Half of a vacuum tool slides 125 mm outward under a crossbar. This piece joins what slides. Datum: the crossbar's middle, on the guide rail's centre line; x outward, y forward.

- Two guide blocks at x = 360 and 805, each with four M5 threads at ±15 and ±19 mm.
- Four holders for two tool rails, at x = 312 and 868, each with M8 threads at y = ±83 and ±111.
- An air cylinder's rod eye, M8, at x = 460, y = 73, pushing or pulling up to 265 N.
- A hose tray beneath: M5 screws at x = 857 and 879, y = ±30.
- The fixed cylinder fills y = 50 to 88 from x = 618 to 816, at this piece's own level.
- Each rail bends its two seats with 50 N m together in a hard move.
- Both ends of the bar use the piece, 600 a year; light weight matters.

The guide blocks and rail holders sit in one plane on top, the rod eye and the tray in another on the underside, so a flat plate does the job: 8 mm 5052-H32, laser-cut, tapped in a jig and painted black. Turned over, the same piece serves the other end of the bar.

Its shape follows the cylinder. A spine 72 mm wide runs under both guide blocks and passes the cylinder with 14 mm to spare. Yokes 40 mm wide reach out to y = ±124 only at x = 312 and 868, beyond the cylinder's ends. A lug carries the rod eye; after the full 125 mm it still stops about 11 mm short of the cylinder.

Each yoke takes 25 N m where it leaves the spine. The outer ones are 40 x 8 mm there, which makes 59 MPa and sets the thickness; the inner ones widen to 60 mm and see 39 MPa.

Between the guide blocks four slanted windows lighten the spine. Their webs lean at 45 degrees, measure 18 mm along x but only 12.7 mm square across, and leave 14 mm strips along both edges, so that it still resists the cylinder's off-centre push.

The part in build123d (millimetres):

```python
"""Carriage. A spine under the two runners, a yoke at each end for the rail holders, and a lug for the cylinder's rod."""

from build123d import *

WAYS = {"+x": (1, 0, 0), "-x": (-1, 0, 0), "+y": (0, 1, 0), "-y": (0, -1, 0), "+z": (0, 0, 1), "-z": (0, 0, -1)}


def on(way, x=0, y=0, z=0):
    """The plane through a point that faces that way."""
    return Plane((x, y, z), x_dir=(0, 1, 0) if way[1] == "x" else (1, 0, 0), z_dir=WAYS[way])


def corners(u, v):
    return [(u, v), (-u, v), (-u, -v), (u, -v)]


CLEAR = {3: 3.4, 4: 4.5, 5: 5.5, 6: 6.6, 8: 9, 10: 11, 12: 13.5, 16: 17.5, 20: 22, 24: 25}
BAR_WIDE = 100
RAIL_OUT = 135
RAIL_HOLDERS = (312, 868)
HOLDER_SCREWS = (-52, -24)
RUNNERS, RUNNER_SCREWS = (360, 805), corners(15, 19)
CARRIAGE_SHEET = 8
SPINE = 36
YOKE = 20
YOKE_REACH = 124
SHIFT_SQUARE = 30
SHIFT_EYE = 460
HANGER_SHEET = 8
SHIFT_OUT = BAR_WIDE / 2 + HANGER_SHEET + SHIFT_SQUARE / 2
END_SHEET = 3
TRAY_SCREWS = [(RAIL_HOLDERS[1] + u, v) for u, v in corners(11, 30)]
CUT = Mode.SUBTRACT


def sketch(points, radius=0):
    """A polygon with rounded corners."""
    with BuildSketch() as outline:
        with BuildLine():
            Polyline(*points, close=True)
        make_face()
        if radius:
            fillet(outline.vertices(), radius)
    return outline.sketch


def prism(face, at, length, mode=Mode.ADD):
    extrude(at * face, amount=length, dir=at.z_dir, mode=mode)


def spun(profile):
    """The solid of a profile of (radius, z) about z."""
    with BuildPart() as solid:
        revolve(Plane.XZ * sketch(profile), Axis.Z)
    return solid.part


def turned(profile, at=Plane.XY, mode=Mode.ADD, points=((0, 0),)):
    solid = spun(profile)
    add([at.location * Pos(u, v) * solid for u, v in points], mode=mode)


def rod(d, start, end, at=Plane.XY, mode=Mode.ADD, points=((0, 0),), bore=0):
    turned([(bore / 2, start), (d / 2, start), (d / 2, end), (bore / 2, end)], at, mode, points)


def drill(at, points, d, depth):
    rod(d, -depth, 0, at, CUT, points)


def lattice(start, end, across, count, sheet=END_SHEET, web=12):
    """A row of slanted windows between two lines along x."""
    lean = abs(across[1] - across[0])
    step = (end - start - lean + web) / count
    for x in (start + k * step for k in range(count)):
        prism(sketch([(x, across[0]), (x + step - web, across[0]), (x + step - web + lean, across[1]), (x + lean, across[1])], 3), Plane.XY, sheet, CUT)


CARRIAGE_SCREWS = [(x + u, v) for x in RUNNERS for u, v in RUNNER_SCREWS]
YOKE_SCREWS = [(x, side * (RAIL_OUT + u)) for x in RAIL_HOLDERS for side in (1, -1) for u in HOLDER_SCREWS]

(inner, outer), top = RAIL_HOLDERS, on("+z", z=CARRIAGE_SHEET)
half = [(inner - YOKE, YOKE_REACH), (inner + YOKE, YOKE_REACH), (inner + 2 * YOKE, SPINE), (outer - YOKE, SPINE), (outer - YOKE, YOKE_REACH), (outer + YOKE, YOKE_REACH)]
lug = [(SHIFT_EYE - 50, SPINE), (SHIFT_EYE - 16, SHIFT_OUT + 14), (SHIFT_EYE + 16, SHIFT_OUT + 14), (SHIFT_EYE + 24, SPINE)]
with BuildPart() as part:
    prism(sketch([(x, -y) for x, y in half] + (half[:3] + lug + half[3:])[::-1], 8), Plane.XY, CARRIAGE_SHEET)
    lattice(RUNNERS[0] + 35, RUNNERS[1] - 35, (14 - SPINE, SPINE - 14), 4, CARRIAGE_SHEET, 18)
    drill(top, CARRIAGE_SCREWS, 5.8, CARRIAGE_SHEET)
    drill(top, YOKE_SCREWS, CLEAR[8], CARRIAGE_SHEET)
    drill(top, TRAY_SCREWS, 5, CARRIAGE_SHEET)
    drill(top, [(SHIFT_EYE, SHIFT_OUT)], 8, CARRIAGE_SHEET)

result = part.part
```
